Soft foot for a quadcopter's landing skid. Four go on each aircraft, 24,000 a year.

It sits on a smooth 10 mm tube and fills the 93 mm between a nylon joint and a rubber end cap. Measured from the tube's axis, the joint reaches out 7 mm and the cap 6.1 mm; neither should touch hard ground. The laden aircraft weighs 3 kg, and a firm landing is taken as 3 g, so each foot sees about 22 N.

It must stay put without glue and be replaceable by hand. Expect grass, gravel and concrete. Weight counts, as it hangs at the very end of the leg.

Foam is the lightest way to cushion a landing, and it can be pushed on and pulled off by hand. The sleeve is moulded round a mandrel that forms its bore.

The bore is 9.5 mm on a 10 mm tube. The stretch grips without glue, and neighbours at both ends stop it from creeping.

An outside diameter of 19 mm puts the ground 9.5 mm from the axis. That is 2.5 mm beyond the nylon joint, so the foam has that much to give before anything hard touches. Whether it gives less than that at 22 N on gravel has to be tested with the chosen foam.

Five shallow grooves, 4.4 mm wide and 1.5 mm deep, run round it at 15.5 mm pitch and leave 3.25 mm of foam under them. The end edges are rounded by 1.5 mm.

The model, in CadQuery:

```python
"""Skid sleeve."""

import cadquery as cq

FOAM_D = 19
FOAM_L = 93
FOAM_GROOVES = 5
GROOVE_W = 4.4
GROOVE_DEPTH = 1.5
FOAM_BORE = 9.5  # stretched onto the skid

pitch = FOAM_L / (FOAM_GROOVES + 1)
groove_r = (GROOVE_W**2 / 4 + GROOVE_DEPTH**2) / (2 * GROOVE_DEPTH)

grooves = (
    cq.Workplane("XZ")
    .pushPoints([(FOAM_D / 2 - GROOVE_DEPTH + groove_r, pitch * k) for k in range(1, FOAM_GROOVES + 1)])
    .circle(groove_r)
    .revolve(360, (0, 0, 0), (0, 1, 0))
)
sleeve = (
    cq.Workplane("XY")
    .circle(FOAM_D / 2)
    .extrude(FOAM_L)
    .edges("%CIRCLE")
    .fillet(GROOVE_DEPTH)
    .faces(">Z")
    .workplane(origin=(0, 0, FOAM_L))
    .hole(FOAM_BORE)
    .cut(grooves)
)

result = sleeve
```
